Two nested springs push a grease cylinder forward in a crawler's track frame. This plate passes their force on. Datum: their common axis.

The springs are 105 mm outside with 21 mm wire, and 60 outside with 12 mm wire. At their stop they press with 30 and 10 kN. On the other side the cylinder has a shoulder that bears out to 56 mm diameter, and a 36.06 mm stub that is to be pressed into the plate.

The frame's flat roof is 58 above the axis, and at assembly the whole passes an opening 116 wide. The cylinder's grease valve must keep facing a window in the side wall, within about 5 degrees, though nothing else stops the cylinder from turning. The parts slide 25 mm lengthwise in dirt. We'll make 400 a year.

The plate has two jobs: to carry the outer spring's force in to the cylinder's shoulder, and to stop the cylinder from turning.

For the first it is 15 mm S355 with a recess 3 mm deep and 106 mm wide that centres the outer spring. That leaves 12 mm. The spring's 30 kN acts 14 mm outside the shoulder's edge; spread round that edge, bending is 30 kN × 14 mm / 4,220 mm³, about 100 MPa.

For the second the plate is square, 112 mm, and not round. Its top edge lies 2 mm under the roof and touches after about 5 degrees of turn, so no key or guide is needed. Corners cut by 28 mm and rounded help it through the opening, with 2 mm a side.

The outline is plasma-cut. Recess and 36 mm bore are then milled, as the press fit needs a true hole. A small chamfer on the cylinder's side leads the stub in.

The model, in CadQuery:

```python
"""Reaction plate. Has a recess for the springs' ends. Its top edge lies close under the frame's roof, and so keeps the grease valve facing its window."""

import cadquery as cq

EDGE = 0.5
SPRING_D = 105
REACTION_T, REACTION_W, REACTION_CORNER, RECESS = 15, 112, 28, 3
STUB_D = 36

result = (
    cq.Workplane("XY")
    .rect(REACTION_W, REACTION_W)
    .extrude(REACTION_T)
    .edges("|Z")
    .chamfer(REACTION_CORNER)
    .edges("|Z")
    .fillet(5)
    .faces(">Z")
    .workplane(origin=(0, 0, 0))
    .hole(SPRING_D + 2 * EDGE, RECESS)
    .faces("<Z")
    .workplane(origin=(0, 0, 0))
    .cskHole(STUB_D, STUB_D + 4 * EDGE, 90)
)
```
